Four charge lights sit on a drone's removable battery, and the user reads them through four pinholes in the back of the body. We need something that carries the light across and closes the holes against dust.

Datum: the middle of a flat seat inside the back, 16 x 9 mm, facing down. The holes are 1.25 mm in diameter at (±5.5, -2) and (±2.9, 2). They are 1.8 mm deep at the first pair and 1.5 mm at the second. The battery's top slides past 2.2 mm below the seat and must never touch. Nothing may stand proud of the back, where fingers rub. There is no load. We build 30,000 craft a year, with one of these in each.

One clear piece for all four holes is quicker to fit than four loose pins, so this is a single moulding in polycarbonate, glued to the seat.

The plate measures 15 x 8 mm, which leaves half a millimetre of seat around it. At 1.3 mm thick it stays 0.9 mm clear of the passing battery. Its corners are rounded to 1.5 mm.

Four pins, 1.0 mm in diameter and 1 mm high, enter the holes with 0.25 mm of play. They place the plate while the glue sets and bring the light up into the holes. They end at least 0.5 mm below the surface, so a finger cannot push on them.

CAD program (CadQuery, mm):

```python
"""Light guide."""

import cadquery as cq

CHARGE_LIGHTS = [(-5.5, 33), (-2.9, 37), (2.9, 37), (5.5, 33)]
LIGHT_HOLE = 1.25
GUIDE_Y = 35
GUIDE_SIZE = (15, 8, 1.3)


def make_light_guide():
    """Origin at the middle of the face that lies under the back."""
    length, width, thickness = GUIDE_SIZE
    rods = (
        cq.Workplane("XY")
        .pushPoints([(x, y - GUIDE_Y) for x, y in CHARGE_LIGHTS])
        .circle((LIGHT_HOLE - 0.25) / 2)
        .extrude(1)
    )
    return (
        cq.Workplane("XY")
        .rect(length, width)
        .extrude(-thickness)
        .edges("|Z")
        .fillet(1.5)
        .union(rods)
    )


result = make_light_guide()
```
